Two small servo motors lie across a robot's forearm, each driving a toothed belt along its flank, and each needs a mount. The motor is 40 mm square, with a 30 mm pilot, two M4 holes on a 46 mm circle, and a shaft 25 mm long. It goes into an opening 54 mm wide in a flank 96 mm wide. Outside the flank a cover leaves 19.5 mm of height, and its screw bosses come within 28 mm of the motor's axis along the arm. The belt must be slackened to go over its pulley and then tightened; it pulls with up to 130 N. Sixty a year.

Mounted level with the flank, the 25 mm shaft would hit the cover, which leaves 19.5 mm. So the motor has to sit deeper. The plate starts as 12.7 mm S235 and is milled down to 4.8 mm, except for a step 42 mm wide that dips 7.9 mm into the opening. The motor bolts under that step, and its shaft then ends 17 mm above the flank, with more than 2 mm to spare.

The plate is 82 mm wide, so it rests on the flank on both sides of the opening. It is 48 mm long, which keeps it clear of the cover's bosses even when it is shifted.

Four M4 screws hold it in slots 8 mm long that run along the arm. They give 3.5 mm of travel to fit and tighten the belt, and each screw only has to hold about 33 N by friction. The pilot hole is 30.4 mm, because the slots and not the pilot set the belt's centres. Two M4 threads take the motor.

CAD program (CadQuery, mm):

```python
"""Motor plate."""

import cadquery as cq

T5 = 4.76
T13 = 12.7
CLEAR = {3: 3.4, 4: 4.5, 5: 5.5, 6: 6.6, 8: 9, 10: 11, 12: 13.5, 16: 17.5, 20: 22}

SERVO_100 = {"pilot": 30, "circle": 46, "screw": 4}

MOTOR_PLATE, MOTOR_PLATE_HOLE = (82, 48, 4), SERVO_100["pilot"] + 0.4
MOTOR_PLATE_SCREWS = [(x, y) for x in (-34, 34) for y in (-14, 14)]
MOTOR_STEP_W, MOTOR_SINK = 42, T13 - T5  # a step on the plate sets the motor so deep that its shaft ends under the cover

length, width, corner = MOTOR_PLATE

step = cq.Workplane("XY").rect(MOTOR_STEP_W, width).extrude(-MOTOR_SINK)

plate = (
    cq.Workplane("XY")
    .rect(length, width)
    .extrude(T5)
    .edges("|Z")
    .fillet(corner)
    .faces(">Z")
    .workplane(origin=(0, 0, 0))
    .pushPoints(MOTOR_PLATE_SCREWS)
    .slot2D(8, CLEAR[4], 90)  # the belt is tensioned in these slots
    .cutThruAll()
    .union(step)
    .faces(">Z")
    .workplane(origin=(0, 0, 0))
    .hole(MOTOR_PLATE_HOLE)
    .faces(">Z")
    .workplane(origin=(0, 0, 0))
    .polarArray(SERVO_100["circle"] / 2, 45, 360, 2)
    .hole(SERVO_100["screw"])
)

result = plate
```
